- Front wall of a machine's control box and carrier of its operating buttons.
- Datum: x from the needle line, z from the table top; mm.
- Frame behind, in welded tube: rails at z 480 to 520 and z 710 to 750, and an upright at x 380 to 420.
- Threads in that frame, M5: x −89, 59 and 252 at z 488 and 742; x 400 at z 488, 615 and 742. Welding may shift them by half a millimetre.
- The box to be covered begins at x −95.
- That box holds 230 V, so the panel is earthed by a wire of its own, on a bought M4 × 10 stud welded to its back at x 140, z 690.
- Buttons on x 339: emergency stop, 22.3 hole, 40 mm head, z 680; four operators, 16.2 hole, 20 mm collar, z 637, 600, 568 and 536 (ordinary stop, start, reset and mode).
- The stop button gets struck by hand.
- It is wiped daily and seen by every visitor.
- Build rate: 60 a year.

A flat sheet is enough, because the tube frame behind gives it stiffness. It measures 505 × 270 × 2 mm and overlaps the box's left end by 2 mm. The corners are rounded to 4 mm.

The stop button is only 30 mm below the upper rail and 41 mm from the upright, so a blow lands where the sheet is well backed. Between its head and the next collar 13 mm stays free. A hurried hand, some 85 mm wide, can still touch that next button, but it is the ordinary stop and does no harm.

Nine fixing holes are 6.6 mm for M5 screws. That gives 0.8 mm of play each way, more than the welded frame's error, and large washers cover it.

Stainless 304 stands daily wiping with no paint to wear round the buttons. Everything is in one plane, so the laser cuts outline and all 14 holes in one go, with no bending and no tool to pay for. The earth stud is welded on afterwards and is not in the model. The panel must not go into service without it and its wire, since paint on the frame can keep the screws from earthing the sheet.

The model, in OpenSCAD:

```openscad
// Front panel, drawn lying flat: x is the brief's x, y is the brief's z (height over the table top).
// Here z is the thickness, from the back at 0, which lies on the frame, to the operator's side at 2.

$fn = 96;

CLEAR_M6 = 6.6;  // ISO 273 medium
PANEL_T = 2;
TUBE = 40;
HALF = TUBE / 2;
FRAME_X = [-380, 400];
PORTAL_H = 750;
BEAM_Z = [500, 730];
SOFFIT = BEAM_Z[0] - HALF;
PANEL_X = [-97, 408];
PANEL_Z = [SOFFIT, PORTAL_H];
PANEL_EDGE = 8;
PANEL_R = 4;
PANEL_SCREW_X = [-89, 59, 252];
PANEL_SCREW_Z = [PANEL_Z[0] + PANEL_EDGE, (PANEL_Z[0] + PANEL_Z[1]) / 2, PANEL_Z[1] - PANEL_EDGE];
PANEL_SCREWS = [
    for (x = PANEL_SCREW_X, z = [PANEL_SCREW_Z[0], PANEL_SCREW_Z[2]]) [x, z],
    for (z = PANEL_SCREW_Z) [FRAME_X[1], z]
];
BUTTON_X = 339;
STOP_Z = 680;
BUTTON_Z = [637, 600, 568, 536];
STOP_HOLE = 22.3;    // IEC 60947-5-1
BUTTON_HOLE = 16.2;  // IEC 60947-5-1


// A rectangle between the given limits, its corners rounded.
module plate(x, y, r) {
    translate([x[0] + r, y[0] + r])
        offset(r = r)
            square([x[1] - x[0] - 2 * r, y[1] - y[0] - 2 * r]);
}

module holes(places, d) {
    for (p = places)
        translate(p)
            circle(d = d);
}


linear_extrude(height = PANEL_T)
    difference() {
        plate(PANEL_X, PANEL_Z, PANEL_R);
        holes(PANEL_SCREWS, CLEAR_M6);
        holes([[BUTTON_X, STOP_Z]], STOP_HOLE);
        holes([for (z = BUTTON_Z) [BUTTON_X, z]], BUTTON_HOLE);
    }
```
